A circuit board that reads the robot's position sensors rides on the turning column, in coolant mist. House it to IP65. 400 a year.

The board is 150 × 90 × 1.6 mm and stands on 10 mm spacers with M3 studs, on a grid of x −70, 0, 70 and y ±40 from its middle. Parts on it are up to 20 mm high. Four cables enter along one long side through M20 × 1.5 glands, whose nuts are 24 mm across flats.

The column offers a milled pad with four M5 threads at (±50, ±25), about the same middle; sealing washers go under the screw heads. A flat lid will be made to suit your rim, and a 3 mm silicone cord seals it. Stay within 210 × 140 × 55 mm. The column starts and stops hard all day, so nothing should flex.

At 400 a year a die doesn't pay, and a folded box would need its seams sealed. This one is milled from a single piece of 6061-T6 flat bar, so only its openings can leak. The outside stays close to the bar: 190.5 × 127 × 44.45 mm.

The room is 170.5 × 107 mm, which leaves 8 mm or more round the board, with walls and floor 10 mm thick. The walls give the gland threads their length, and the floor takes the M3 threads blind. Above the board 22.8 mm remain for parts 20 mm high.

The glands sit 42 mm apart and 28 mm up, below the seal.

A groove 4 mm wide and 2.3 mm deep runs round the rim and squeezes the 3 mm cord by 0.7 mm. It turns the corners on a wide radius, which leaves room outside it for an M4 lid screw in each corner. No lid screw pierces the sealed room.

CAD program (build123d, mm):

```python
"""Resolver box."""

import math
from dataclasses import dataclass
from build123d import *

UP, DOWN, AHEAD, BACK, FAR, NEAR = (Vector(v) for v in ((0, 0, 1), (0, 0, -1), (1, 0, 0), (-1, 0, 0), (0, 1, 0), (0, -1, 0)))
ZERO, CUT, BOTH = Vector(0, 0, 0), Mode.SUBTRACT, (1, -1)
PITCH = {3: 0.5, 4: 0.7, 5: 0.8, 6: 1, 8: 1.25, 10: 1.5, 12: 1.75, 16: 2, 20: 2.5, 24: 3}
LEAD_IN = 0.5
GROOVE = (4, 2.3)


@dataclass
class Holes:
    """Like holes, their mouths at points on a face that looks toward way. spot: diameter and height of a counterbore over each mouth. jig: drilled after milling."""
    name: str
    points: list
    way: Vector
    d: float
    depth: float
    kind: str = "drill"
    blind: bool = False
    spot: tuple = None
    fine: float = None
    jig: bool = False


@dataclass
class Pocket:
    """A pocket that opens toward way, the middle of its floor at each point. size: length, width, corner radius. cored: the hole that is there before. groove: only so wide a strip along its outline."""
    name: str
    points: list
    way: Vector
    size: tuple
    height: float
    cored: float = 0
    fit: bool = False
    through: bool = False
    lead_in: bool = True
    groove: float = 0


def tapped(name, points, way, d, depth, blind=True, spot=None, fine=None, jig=False):
    return Holes(name, points, way, d, depth, "tap", blind, spot, fine, jig)


def facing(at, way):
    along = FAR if abs(way.X) > 0.5 else AHEAD
    return Plane(Vector(at), x_dir=along - way * along.dot(way), z_dir=way)


def grid(xs, ys, zs):
    xs, ys, zs = (v if isinstance(v, (tuple, list, range)) else (v,) for v in (xs, ys, zs))
    return [Vector(x, y, z) for x in xs for y in ys for z in zs]


def pair(half, middle=0):
    return (middle - half, middle + half)


RDC = (190.5, 127, 44.45)
RDC_WALL = 10
RDC_FLOOR = 10
RDC_FEET, BOARD_HOLES, RDC_LID_HOLES = grid(pair(50), pair(25), 0), grid((-70, 0, 70), pair(40), 0), grid(pair(90), pair(58), 0)
RDC_CUTS = [
    Pocket("room", grid(0, 0, RDC_FLOOR), UP, (RDC[0] - 2 * RDC_WALL, RDC[1] - 2 * RDC_WALL, 12), RDC[2] - RDC_FLOOR),
    Holes("feet", [p + UP * RDC_FLOOR for p in RDC_FEET], UP, 5.5, RDC_FLOOR),
    BOARD_POSTS := tapped("board posts", [p + UP * RDC_FLOOR for p in BOARD_HOLES], UP, 3, 6),
    LID_GROOVE := Pocket("seal groove", grid(0, 0, RDC[2] - GROOVE[1]), UP, (RDC[0] - 8, RDC[1] - 8, 18), GROOVE[1], groove=GROOVE[0]),
    RDC_LID_SCREWS := tapped("lid", [p + UP * RDC[2] for p in RDC_LID_HOLES], UP, 4, 11),
    RDC_GLANDS := tapped("glands", grid(range(-63, 64, 42), -RDC[1] / 2, 28), NEAR, 20, RDC_WALL, blind=False, fine=1.5)]


def outline(points, plane=Plane.XY, radius=0):
    with BuildSketch(plane) as sketch:
        face = Face(Wire.make_polygon(points))
        add(face if face.normal_at().Z > 0 else -face)
        if radius:
            fillet(sketch.vertices(), radius)
    return sketch.sketch


def oblong(xs, ys, plane=Plane.XY, radius=0):
    return outline([(xs[0], ys[0]), (xs[1], ys[0]), (xs[1], ys[1]), (xs[0], ys[1])], plane, radius)


def oval(first, second, plane=Plane.XY):
    """Two circles (x, y, radius) and the tangents between them."""
    a, b = Vector(first[:2]), Vector(second[:2])
    turn = math.degrees(math.acos((first[2] - second[2]) / (b - a).length))
    left, right = ((b - a).normalized().rotate(Axis.Z, s * turn) for s in BOTH)
    with BuildSketch(plane) as sketch:
        with BuildLine():
            Line(a + right * first[2], b + right * second[2])
            ThreePointArc(b + right * second[2], b + (b - a).normalized() * second[2], b + left * second[2])
            Line(b + left * second[2], a + left * first[2])
            ThreePointArc(a + left * first[2], a - (b - a).normalized() * first[2], a + right * first[2])
        make_face()
    return sketch.sketch


def prism(sketch, way, length, taper=0, edge=0):
    """A sketch drawn out along way, with draft and a rounded far edge."""
    with BuildPart() as part:
        face = sketch.face()
        extrude(face if face.normal_at().dot(way) > 0 else -face, length, taper=taper)
        if edge:
            fillet(part.faces().sort_by(Axis(ZERO, way))[-1].edges(), edge)
    return part.part


def block(xs, ys, zs, radius=0, edge=0):
    return prism(oblong(xs, ys, Plane.XY.offset(zs[0]), radius), UP, zs[1] - zs[0], edge=edge)


def turned(profile, at=ZERO, way=UP, radius=0):
    """A profile of (radius, length) revolved about way."""
    plane = facing(at, way)
    with BuildPart() as part:
        with BuildSketch(Plane(plane.origin, x_dir=plane.x_dir, z_dir=-plane.y_dir)) as sketch:
            add(outline(profile))
            if radius:
                fillet([v for v in sketch.vertices() if v.X > 0.01], radius)
        revolve(axis=Axis(plane.origin, way))
    return part.part


def cutters(feature):
    """The metal that one machined feature takes away."""
    if isinstance(feature, Pocket):
        length, width, r = feature.size
        low, high = -0.5 * feature.through, feature.height
        if length == width == 2 * r:
            mouth = [(r, high - LEAD_IN), (r + LEAD_IN, high)] if feature.fit and feature.lead_in else [(r, high)]
            shape = turned([(0, low), (r, low), *mouth, (0, high)])
        elif feature.groove:
            outer, inner = (block(pair(length / 2 - less), pair(width / 2 - less), (low, high), r - less) for less in (0, feature.groove))
            shape = outer - inner
        elif width == 2 * r:
            shape = prism(oval((r - length / 2, 0, r), (length / 2 - r, 0, r)), UP, high)
        else:
            shape = block(pair(length / 2), pair(width / 2), (low, high), r)
    else:
        r, depth = feature.d / 2, feature.depth + (not feature.blind)
        profile = [(0, -depth), (r, -depth)]
        if feature.kind == "tap" and feature.blind:
            pitch = feature.fine or PITCH[feature.d]
            core, floor = r - pitch / 2, -depth - 2 * pitch
            profile = [(0, floor), (core, floor), (core, -depth), (r, -depth)]
        elif feature.kind == "drill" and feature.blind:
            profile[0] = (0, -depth - 0.6 * r)
        top = [(feature.spot[0] / 2, 0), (feature.spot[0] / 2, feature.spot[1]), (0, feature.spot[1])] if feature.spot else [(0, 0)]
        shape = turned([*profile, (r, 0), *top])
    return [facing(p, feature.way) * shape for p in feature.points]


def machine(*features):
    for kind in (Pocket, Holes):
        if tools := [tool for feature in features if isinstance(feature, kind) for tool in cutters(feature)]:
            add(tools, mode=CUT, clean=False)


with BuildPart() as box:
    add(block(pair(RDC[0] / 2), pair(RDC[1] / 2), (0, RDC[2])))
    machine(*RDC_CUTS)

result = box.part
```
